A rib is wanted for a small aircraft's wing, 500 mm from the centreline. It keeps the upper and lower skins in shape.

- Chord here is 190 mm. With y measured aft from where the leading edge, carried inboard, meets the centreline, the leading edge is at y = 10.5 and the trailing edge at y = 200.5. The section is 13% thick with 4% camber.
- Skins: ASA, 1.1 mm, bonded on. A joining strip fills the first 11 mm behind the leading edge.
- Spar: carbon tube, 14 mm, centre at y = 66 and 6.5 mm above the chord line. It is fixed to the skins 121 mm further inboard.
- ASA grows 0.09 mm a metre and kelvin, carbon hardly at all; the range is 50 K.
- Two 2.5 mm hoses pass ahead of the spar; servo and lamp wires pass behind it.
- Load: about 18 N of lift in a 3 g pull-up.
- 200 a year.

Heat decides how the rib meets the spar. Over 121 mm and 50 K the skins move 0.5 mm along the carbon. If the rib were glued to both, that movement would load the bonds, so it is glued to the skins and slides on the spar. The hole is 14.2 mm, 0.2 mm over the tube, and still carries lift into it.

For 18 N, 3 mm birch plywood is plenty. It is cut by laser, varnished against damp, and its edge gives the skins a glue face. About 4 mm of wood is left above and below the spar hole.

The outline starts 11.3 mm behind the leading edge, clear of the joining strip, and stops 22 mm short of the trailing edge. A slot of 24 × 10 mm ahead of the spar passes the hoses, and one of 46 × 11 mm behind it the wires.

The model, in CadQuery:

```python
"""Wing middle rib, laid flat: the model's x is the brief's y, its y is the height above the chord line, and its z runs along the span from the middle of the sheet."""

import math
import cadquery as cq

FOIL_SKIN = 1.1
CROWN = (30, 150, 0.08)  # first and last y of the wing's crown, and the allowance there for the free side of the formed sheet
PLY = 3
BOND, FOIL_BOND = 0.15, 0.19  # glue line under the fuselage's skin, and under those of wing and tail
FIT = 0.1  # glue line round a tube, a tab or a plug


class Foil:
    """A lifting surface in its own frame: x along the span, y along the chord, z normal to it."""

    sweep = 0.021  # of the leading edge, mm a mm
    chord = 238  # at x = 0
    rake = -0.075  # of the trailing edge, mm a mm
    thickness = 0.13
    camber = 0.04
    spar = (66, 6.5, 14)  # y, z, diameter


WING = Foil()
FLAP_CHORD = 40
WING_RIBS = {"middle": 500}
SLIDE = 0.2
NOSE_LAP = 11


def leading(foil, x):
    return foil.sweep * x


def trailing(foil, x):
    return foil.chord + foil.rake * x


def ordinate(foil, x, share, side):
    """A NACA four-digit section with a blunt trailing edge; side is 1 above and -1 below."""
    chord = trailing(foil, x) - leading(foil, x)
    half = 5 * foil.thickness * (0.2969 * share**0.5 - 0.126 * share - 0.3516 * share**2 + 0.2843 * share**3 - 0.1036 * share**4)
    return leading(foil, x) + share * chord, 4 * foil.camber * share * (1 - share) * chord + side * (half * chord + (FOIL_SKIN + BOND) * share)


def depth_at(foil, x, y, side, inset):
    """How far an inner face lies under the surface."""
    y0, y1, allowance = CROWN
    y1 = min(y1, trailing(foil, x) - FLAP_CHORD)
    return inset + allowance * math.sin(math.pi * (y - y0) / (y1 - y0)) if side > 0 and inset and y0 < y < y1 else inset


def height(foil, x, y, side, inset=0.0):
    share = (y - leading(foil, x)) / (trailing(foil, x) - leading(foil, x))
    (here_y, here_z), (on_y, on_z) = (ordinate(foil, x, share + step, side) for step in (0, 1e-4))
    return here_z - side * depth_at(foil, x, y, side, inset) * math.hypot(1, (on_z - here_z) / (on_y - here_y))


WITHIN = FOIL_SKIN + FOIL_BOND

foil = WING
x = WING_RIBS["middle"]
slots = [(28, 52, 10), (82, 128, 11)]
thickness = PLY
nose = NOSE_LAP + 0.3

thin = x + thickness / 2
fore = leading(foil, thin) + nose
aft = trailing(foil, thin) - 22

# The section between fore and aft, bounded by the inner faces of the two skins
stations = [fore + (aft - fore) * (k / 14) ** 1.5 for k in range(15)]
upper, lower = ([(y, height(foil, thin, y, side, WITHIN)) for y in stations] for side in (1, -1))
parameters = [float(k) for k in range(len(stations))]

web = (
    cq.Workplane("XY")
    .spline(upper, parameters=parameters)
    .lineTo(*lower[-1])
    .spline(lower[::-1], parameters=parameters)
    .close()
)

y, z, d = foil.spar
web = web.moveTo(y, z).circle((d + SLIDE) / 2)
for y0, y1, high in slots:
    middle = (y0 + y1) / 2
    web = web.moveTo(middle, sum(height(foil, x, middle, side) for side in (1, -1)) / 2).slot2D(y1 - y0, high)

# A flat piece about its middle plane
result = web.extrude(thickness / 2).mirror("XY", union=True)
```
